Needed 20,000 times a year, this ring surrounds the rotor of a car's steering pump and drives its vanes in and out to move about 10 cm3 of oil a turn, at up to 7,000 rpm, 95 bar and 120 °C. It is clamped between two flat plates in a 68 mm cavity, with suction oil flowing round its outside, and is held against 18 N m by two opposite 4 mm dowels at 25 mm radius; the rotor inside is 39.4 mm across and 14.98 mm wide, with ten vanes 2.47 mm thick and 8 mm high, each pressed outward with up to 350 N. In the direction of rotation, the plates' inlets lie 20 to 70 degrees past each dowel and the outlets 116 to 160.

The track has two small dwells of 20 mm radius, 0.3 mm clear of the rotor, and two large ones of 23 mm. With a width of 15 mm, and less the vanes' volume, that gives 2 x (6,080 - 1,110) mm3 = 9.9 cm3 a turn. At full reach 4.7 mm of each vane is still in its slot. Each dwell spans 36 degrees, the pitch of ten vanes, and smooth 54 degree ramps join them over the ports.

Vanes rub here under 350 N, so the ring is sintered steel hardened to 55 HRC. The track is milled before hardening and barrel polished after it; the faces are ground, to leave the rotor 0.02 mm.

The dowel holes lie on the short axis. On the long axis a 4.1 mm hole would reach in to 22.95 mm and break into the track. An outside diameter of 58 mm leaves a 5 mm gallery for suction.

The part in FreeCAD (millimetres):

```python
"""Cam ring. The dowels lie on the cam's short axis, so the ring fits either way round.
The track is finish-milled, gas quenched and barrel polished, since the shop has no contour grinder."""

from math import cos, pi, radians, sin
import FreeCAD as App
import Part
from FreeCAD import Vector

RING_D = 58
RING_W = 15
CAM_R, RAMP, DWELL_AT = (20, 23), 54, -45
DOWEL_R = 25
DOWEL_HOLE = 4.1
DOWELS = [Vector(DOWEL_R * cos(radians(a)), DOWEL_R * sin(radians(a)), 0) for a in (DWELL_AT, DWELL_AT + 180)]


def polar(r, angle):
    return Vector(r * cos(radians(angle)), r * sin(radians(angle)), 0)


def cam_curve():
    """Two lobes: a small dwell, a rise past the inlet, a large dwell and a fall past the outlet."""
    dwell = 90 - RAMP
    edges = []
    for k in range(4):
        a, (r0, r1) = DWELL_AT + 90 * k, CAM_R[:: -1 if k % 2 else 1]
        edges.append(Part.Arc(polar(r0, a - dwell / 2), polar(r0, a), polar(r0, a + dwell / 2)).toShape())
        ramp = [polar(r0 + (r1 - r0) * (1 - cos(pi * i / 12)) / 2, a + dwell / 2 + RAMP * i / 12) for i in range(13)]
        for i in range(0, 12, 2):
            edges.append(Part.Arc(ramp[i], ramp[i + 1], ramp[i + 2]).toShape())
    return Part.Wire(edges)


ring = Part.makeCylinder(RING_D / 2, RING_W)
for p in DOWELS:
    ring = ring.cut(Part.makeCylinder(DOWEL_HOLE / 2, RING_W, p))
result = ring.cut(Part.Face(cam_curve()).extrude(Vector(0, 0, RING_W)))
Part.show(result)
```
